Gripper linkage, pivot between the driving bar and a forked link. There are two in each gripper, so 40 a year.

From the link's middle plane outwards: the bar's tongue is 11.5 mm thick and carries a composite bush, 10 mm bore and 10 long. The fork's slot is 11.8 wide, and its two cheeks end at ±8.8. Both cheeks have plain 10 mm holes. Another link sweeps past at ±9, so nothing may stand out beyond the cheeks.

Each full grip puts 20 kN across the joint, and a blow on the jaws up to 25 kN. The link rocks through about 65°. The pivot must turn in the bush, not in the fork, and must not wander out. Seawater and grit.

No head or circlip fits in 0.2 mm, so the pin has to hold itself. It is plain, 17 mm long, and lies inside the cheeks.

Its last 2.5 mm is a land of 10.025 mm, pressed into one cheek. But for a short taper between them, the rest is 9.96 mm: it slips through the other cheek and the bush and runs there with 0.04 mm of play. Retaining compound beds the free tip in its cheek, so both cheeks carry load and the pin can't turn in them.

At 25 kN, double shear gives 12,500/78.5 = 160 MPa. Bending between bush and cheeks is higher, about 620 MPa, and that calls for hardened steel. 17-4PH stainless hardens and stands seawater for a dive, but left wet it pits in crevices like these, so the gripper must be rinsed in fresh water after each dive. The pin is turned from bar, hardened, ground on both diameters and the taper between them, and passivated. A chamfer of 0.5 mm helps the tip in, but does nothing for the land. A square step there, 0.03 mm high, would shave the cheek's plain hole and weaken the press, so the pin tapers from 9.96 to 10.025 mm over the last 0.5 mm ahead of the land; that stretch lies clear of the bush.

The part in build123d (millimetres):

```python
"""Stub pin. z = 0 is its free tip, 8.5 mm from the link's middle plane; the land is at the other end."""

from build123d import *

PIN_PRESS = 0.025
BOND = 0.04
LEAD_IN = 0.5
STUB_PIN = (10, 17, 2.5)


def outline(corners, plane=Plane.XY):
    """A polygon from corners (x, y) or (x, y, radius)."""
    with BuildSketch(plane) as sketch:
        with BuildLine():
            Polyline([corner[:2] for corner in corners], close=True)
        make_face()
        for x, y, radius in (corner for corner in corners if len(corner) > 2):
            fillet(sketch.vertices().sort_by_distance((x, y, 0))[0], radius)
    return sketch.sketch


def turned(section, mode=Mode.ADD, axis=Axis.Z):
    """Revolves a half section of (radius, height) about the z or the x axis."""
    revolve(outline(section, Plane.XZ if axis == Axis.Z else Plane.YX), axis, mode=mode)


def flush_pin_section(d, length, land):
    r, tight = (d - BOND) / 2, (d + PIN_PRESS) / 2
    return [(0, 0), (r - LEAD_IN, 0), (r, LEAD_IN), (r, length - land - LEAD_IN), (tight, length - land), (tight, length - LEAD_IN), (tight - LEAD_IN, length), (0, length)]


def flush_pin(d, length, land):
    """A pivot without a head. It runs in the bush; its land, led in by a taper, is pressed into one side of the fork, and retaining compound beds its tip in the other."""
    with BuildPart() as pin:
        turned(flush_pin_section(d, length, land))
    return pin.part


result = flush_pin(*STUB_PIN)
```
